Under each rotor of a spraying quadcopter, three bare motor terminals stand in an open well that needs a removable lid; 1,200 a year. Measure inward along the arm from the rotor's axis, and up from the motor mount's flat top, which is 62 mm wide and ends at 95 mm. The well runs from 57 to 88 mm and is 40 mm wide. The terminals, their leads and the barriers between them end 4 mm below the top. M3 threads lie at 58 and 88 mm, 26.5 mm to each side. A flat rubber gasket, 46 mm wide and 1.5 mm thick, covers 52 to 92.5 mm round the well and must be squeezed by 20%. Between 52 and 57 mm it also has to press on a rubber block round the motor's leads. The motor's fixed base is a disc of 50 mm radius on the same top, and a ring of 53 mm radius spins from 7 mm up. Pesticide spray and washing water strike the lid.

Live terminals call for an insulating lid, and 1,200 a year pays for a simple two-part mould. PA6-GF30 stays stiff enough in a thin flange to keep a gasket pressed.

The flange is 3 mm thick and has a recess 1.2 mm deep underneath. The 1.5 mm gasket is squeezed by 20% just as the flange lands on the mount, so the screws can't crush it. Four M3 screws hold it.

The inner edge is cut to a 50.3 mm radius round the motor's base. Over the rubber block the recess leaves only 1.8 mm of flange, which would bow upward. Three ribs, 1.8 mm thick and standing 6 mm above the flange, stiffen that strip, and they end at 54 mm, 1 mm clear of the spinning ring.

A hood 14 mm high with 2.5 mm walls stands over the terminals. They end below the mount's top and don't need its height, but its walls stiffen the lid along the gasket. Its sides have 3° of draft and its top edge is rounded, so it leaves the mould easily and sheds water.

The model, in build123d:

```python
"""Controller cover."""

import math
from collections import namedtuple
from build123d import *

RIVET_NUT_HEAD = 6.9
MOUNT_XS = (-95, 45)
MOUNT_W = 62
PHASE_YS = (-11, 0, 11)
SEAL_XS = (-57, -52)
MOUNT_SCREW_Y = 26.5
COVER_SCREW_XS = (-88, -58)
BASE_D = 100
PITCH = {3: 0.5, 4: 0.7, 5: 0.8, 6: 1, 8: 1.25}
CLEARANCE = {3: 3.4, 4: 4.5, 5: 5.5, 6: 6.6, 8: 8.2}
SIDES = (1, -1)
DOWN = (0, 0, -1)


def tan(degrees):
    return math.tan(math.radians(degrees))


def facing(at, way):
    """A place whose z axis points that way."""
    return Plane(Vector(at), z_dir=Vector(way)).location


Bore = namedtuple("Bore", "at along d depth kind", defaults=["through"])  # kinds: through, drilled (never laser-cut), sunk (for a rivet nut), ream, flat, tap (blind), tap through


def clear(at, along, thread, depth):
    return Bore(at, along, CLEARANCE[thread], depth)


def drill(bores):
    """Cuts the holes into the piece that is being built. A blind thread has two pitches of core hole and the drill's point under it."""
    tools = []
    for b in bores:
        steps = [(0, -1), (b.d / 2, -1), (b.d / 2, b.depth), (0, b.depth)]
        if b.kind == "tap":
            core, floor = (b.d - PITCH[b.d]) / 2, b.depth + 2 * PITCH[b.d]
            steps[-1:] = [(core, b.depth), (core, floor), (0, floor + core / tan(70))]
        if b.kind == "sunk":
            steps[1:2] = [(RIVET_NUT_HEAD / 2 + 1, -1), (b.d / 2, (RIVET_NUT_HEAD - b.d) / 2)]
        tools.append(Solid.revolve(Face(Wire.make_polygon([(r, 0, z) for r, z in steps])), 360, Axis.Z).moved(facing(b.at, b.along)))
    add(tools, mode=Mode.SUBTRACT)


def down_through(spots, t, thread):
    return [clear((x, y, t), DOWN, thread, t + 1) for x, y in spots]


COVER_SCREWS = [(x, s * MOUNT_SCREW_Y) for x in COVER_SCREW_XS for s in SIDES]
ESC_COVER_WALL, ESC_FLANGE_T, ESC_DOME, ESC_DOME_H = 2.5, 3, ((-91, -61), 42), 14
ESC_RIB_XS, ESC_RIB_T, ESC_RIB_H = (ESC_DOME[0][1] - 2, -54), 1.8, 9  # the step toward the motor: ribs that press the gasket on the phase seal
COVER_GASKET_XS = (-92.5, SEAL_XS[1])
COVER_GASKET_W = 46
COVER_GASKET_SEAT = 1.2


def rounded_plan(xs, width, radius):
    """A rounded rectangle between those limits, about y = 0."""
    with BuildSketch() as plan:
        with Locations((sum(xs) / 2, 0)):
            RectangleRounded(xs[1] - xs[0], width, radius)
    return plan.sketch


def esc_cover_room():
    (start, end), width = ESC_DOME
    with BuildPart() as room:
        extrude(rounded_plan((start + ESC_COVER_WALL, end - ESC_COVER_WALL), width - 2 * ESC_COVER_WALL, 2), amount=ESC_DOME_H - ESC_COVER_WALL, taper=3)
        fillet(room.edges().group_by(Axis.Z)[-1], 1)
        extrude(rounded_plan((COVER_GASKET_XS[0] - 0.3, COVER_GASKET_XS[1] + 0.3), COVER_GASKET_W + 0.6, 5.3), amount=COVER_GASKET_SEAT)
    return room.part


ESC_COVER_HOLES = down_through(COVER_SCREWS, ESC_FLANGE_T, 3)

with BuildPart() as cover:
    with BuildSketch():
        add(rounded_plan((MOUNT_XS[0], -BASE_D / 2 + 7), MOUNT_W, 2))
        Circle(BASE_D / 2 + 0.3, mode=Mode.SUBTRACT)
    extrude(amount=ESC_FLANGE_T)
    extrude(rounded_plan(*ESC_DOME, 4.5), amount=ESC_DOME_H, taper=3)
    fillet(cover.edges().group_by(Axis.Z)[-1], 1 + ESC_COVER_WALL)
    with BuildSketch(Plane.XY.offset(ESC_FLANGE_T)):
        with Locations(*((ESC_RIB_XS[0], y) for y in PHASE_YS)):
            Rectangle(ESC_RIB_XS[1] - ESC_RIB_XS[0], ESC_RIB_T, align=(Align.MIN, Align.CENTER))
    extrude(amount=ESC_RIB_H - ESC_FLANGE_T, taper=1)
    add(esc_cover_room(), mode=Mode.SUBTRACT)
    drill(ESC_COVER_HOLES)

result = cover.part
```
